Nine mist heads sit in the thin plastic dome of a disinfection robot, 1,800 a year. Each holds a vibrating mesh disc that turns peroxide solution into mist. Design the body of the mist head.

Zero is the dome's outer face, on the hole's axis. The dome is 3 mm thick, with a 30.3 mm hole in a flat of 47 mm; a 6 mm thick M30x1.5 nut clamps from inside. The disc, 16 mm across, comes in a silicone ring 20 mm in diameter and 3.6 mm high, which seals when squeezed to 3 mm. A cap with an M24x1 thread presses on it from outside, so that a technician can change a disc without opening the dome. The cap is 6 mm long and ends flush with the front of your part.

Liquid at up to 0.1 bar must sweep across the back of the disc, in by one hose barb and out by another, both M5 with 10 mm of thread, entering from inside the dome. The disc's two leads also leave inwards, outside the seal; their contacts pass a 3 mm hole.

Everything is concentric except the passages, so I turn the body from polypropylene bar and drill the rest in a jig. Polypropylene stands peroxide, and turning gives both threads without a mould.

A flange 35 mm across and 2 mm thick rests on the dome, and the M30x1.5 shank runs 24 mm inward, enough for wall, nut and barbs. From the front come the M24x1 thread and then a shoulder 6 mm below the front. The cap stops on that shoulder, not on the ring. The disc's seat below is 20.6 mm wide and 3 mm deep, so the ring is always squeezed by a sixth, however hard the cap is turned.

Behind the disc a well of 9 mm diameter is only 1.5 mm deep, so the flow sweeps gas away from the mesh. Two 2.5 mm passages join it to the M5 ports, 9 mm apart. The lead hole, 3 mm wide, sits 11.4 mm off centre. It just breaks into the seat's side wall, outside the ring, so the wires never cross the seal.

One need is missed as drawn: the leads run unbroken to a plug on a board in the head, so the dome must still be opened to change a disc. The body can stay; the leads must change. Each pair needs 100 mm of slack under the dome, so that the technician can draw it out at the front, cut it and solder on the new disc's leads, with the two joints staggered. A sleeved joint of at most 1.8 mm beside the other lead, 0.9 mm thick, takes 2.7 mm and passes the 3 mm hole.

The part in CadQuery (millimetres):

```python
"""Nozzle."""

import cadquery as cq

NOZZLE_THREAD = 30
NOZZLE_L = 24
BARB_TAP = 11.5
BARB_X = 4.5
NOZZLE_D = 35
NOZZLE_FLANGE = 2
NOZZLE_CAP_THREAD = 24
NOZZLE_RELIEF = (24.4, 2)
DISC_SEAT_D = 20.6
DISC_RING = (-7, -4)
DISC_LEAD_D = 3
WELL_D, WELL_Z, PASSAGE_D, PASSAGE_X = 9, -8.5, 2.5, 3.2
PITCH = {3: 0.5, 4: 0.7, 5: 0.8, 6: 1, 8: 1.25}

DISC_LEAD, NOZZLE_PORTS = (0, 11.4), [(-BARB_X, 0), (BARB_X, 0)]
PASSAGES, PASSAGE_L = [(-PASSAGE_X, 0), (PASSAGE_X, 0)], WELL_Z + NOZZLE_L - BARB_TAP


def drilled(points, z, d, depth):
    """Drills from height z: upwards, or downwards where the depth is negative."""
    return cq.Workplane("XY", origin=(0, 0, z)).pushPoints(points).circle(d / 2).extrude(depth)


def tapped(points, z, d, depth):
    """Blind threads, drilled three pitches deeper."""
    return drilled(points, z, d, depth).union(drilled(points, z, round(d - PITCH[d], 1), depth + 3 * PITCH[d]))


def make_nozzle():
    """The piezo disc drops into its seat, and the cap screws down on it; the liquid goes in by one barb, across the disc's back and out by the other.
    The leads leave by the seat's wall, outside the seal; their crimped contacts pass one by one. M30x1.5 through the dome."""
    r, rim, bore, relief, seat = (d / 2 for d in (NOZZLE_THREAD, NOZZLE_D, NOZZLE_CAP_THREAD, NOZZLE_RELIEF[0], DISC_SEAT_D))
    top, (floor, roof) = NOZZLE_FLANGE, DISC_RING
    return (
        cq.Workplane("XZ")
        .polyline([(bore + 0.3, top), (rim - 0.5, top), (rim, top - 0.5), (rim, 0), (r, 0), (r, 1 - NOZZLE_L), (r - 1, -NOZZLE_L), (0, -NOZZLE_L), (0, WELL_Z),
                   (WELL_D / 2, WELL_Z), (WELL_D / 2, floor), (seat, floor), (seat, roof - 0.3), (seat + 0.3, roof), (relief, roof),
                   (relief, roof + NOZZLE_RELIEF[1]), (bore, roof + NOZZLE_RELIEF[1]), (bore, top - 0.3)])
        .close()
        .revolve(360, (0, 0), (0, 1))
        .cut(tapped(NOZZLE_PORTS, -NOZZLE_L, 5, BARB_TAP))
        .cut(drilled(PASSAGES, WELL_Z, PASSAGE_D, -PASSAGE_L))
        .cut(drilled([DISC_LEAD], -NOZZLE_L, DISC_LEAD_D, NOZZLE_L + roof + 0.5))
    )


result = make_nozzle()
```
